In our joint's safety brake, this moving piece is pushed by springs onto a lining and pulled off it by a magnet. One per joint, 400 a year.

The magnet has two ring-shaped poles, 44 to 54 and 67 to 84 across. Between pole face and lining there is 4.0 mm, of which 0.2 must remain as the gap when the brake is closed. The lining runs from 52 to 68 across and is dry; oil on it would cost holding torque.

Six springs press on a 75 circle with 193 N in all, or 210 N when the magnet holds the piece back. Three posts, 5.5 across, stand on the same circle at 15°, 135° and 255°. They must guide the piece and take its braking torque, up to 2.6 N m. A 39.6 shaft turns through the middle, and the surrounding housing is bored 94.

It is both magnetic keeper and friction face. Soft S235 steel carries the flux, and a ring from 44 to 84 across covers both poles.

The gap leaves 4.0 - 0.2 = 3.8 of thickness. Holding 210 N takes about 0.53 mWb; through π x 54 x 3.8 = 645 mm² that is 0.8 T, so the steel is not saturated.

Three notches, 5.8 wide, run in from the rim and slide on the posts with 0.3 of play. Open notches are easier to fit over three posts than closed holes. They end at 34.6 radius, outside the lining's 34, so the friction face stays whole. Each post takes 2.6 / 0.0375 / 3 = 23 N.

The outline is laser cut, then both faces are ground flat, since any bow eats into a 0.2 gap. Nickel plating protects the steel without oil.

CAD program (CadQuery, mm):

```python
"""Armature."""

import cadquery as cq

BRAKE_POSTS = (75, 3, 15)
BRAKE_D = 84
BRAKE_BORE = 44
ARMATURE_T = 3.8
GUIDE_NOTCH = 5.8


def rim_notches(circle, width):
    """Round-ended slots that run from a hole circle out through the rim."""
    diameter, count, first = circle
    return (
        cq.Workplane("XY")
        .polarArray(diameter / 2 + 5, first, 360, count)
        .slot2D(10 + width, width)
        .extrude(ARMATURE_T)
    )


armature = (
    cq.Workplane("XY")
    .circle(BRAKE_D / 2)
    .circle(BRAKE_BORE / 2)
    .extrude(ARMATURE_T)
    .cut(rim_notches(BRAKE_POSTS, GUIDE_NOTCH))
)

result = armature
```
